A 14 kg battery, 420 × 136 mm with a flat underside, rests in a steel tray in a mobile robot, and this part lies between them to stop rattling and wear. Measured from the battery's middle, round screw heads 10.5 mm wide and 3.3 mm high stand in the tray at 114 mm to each side and 27 mm forward, and at 200 mm to each side and 55 mm back. Folded tray edges before and behind the battery curve up from 64 mm out; they stand 18 mm above the tray floor and must still hold the battery against sliding. One is needed per robot, 800 a year.

The mat must lift the battery over the screw heads without lifting it out of its folded edges. At 6 mm it clears the 3.3 mm heads by 2.7 mm, and 12 mm of each edge still stands beside the battery.

The shape is flat, so it is die-cut from EPDM sheet. It is 416 mm long, 2 mm short of the battery at each end. Front to back it is 108 mm and sits 8 mm forward of the battery's middle. Its front edge, at 62 mm, stays off the curved fold. Its rear edge, at 46 mm, stops nearly 4 mm short of the rear screw heads. The front heads lie under the mat's area, so two 14 mm holes go round them.

The battery's weight spreads over about 44,600 mm², only 3 kPa, so the rubber hardly settles.

CAD program (OpenSCAD, mm):

```openscad
// Battery mat, its underside on z = 0. The battery's middle is at x = 0, y = 330, and +y points to the rear of the robot.

$fn = 96;

CROSS_Y = 303;
SPINE_X = 114;
TRAY_POSTS = [for (s = [1, -1]) [SPINE_X * s, CROSS_Y]];
BATTERY = [420, 136, 116];
BATTERY_Y = -330;
MAT_T = 6;

module rounded_rectangle(size, r) {
    offset(r = r)
        square([size[0] - 2 * r, size[1] - 2 * r], center = true);
}

module mat_outline() {
    difference() {
        translate([0, -BATTERY_Y - 8])
            rounded_rectangle([BATTERY[0] - 4, BATTERY[1] - 28], 5);
        for (p = TRAY_POSTS)
            translate(p)
                circle(r = 7);
    }
}

linear_extrude(height = MAT_T)
    mat_outline();
```
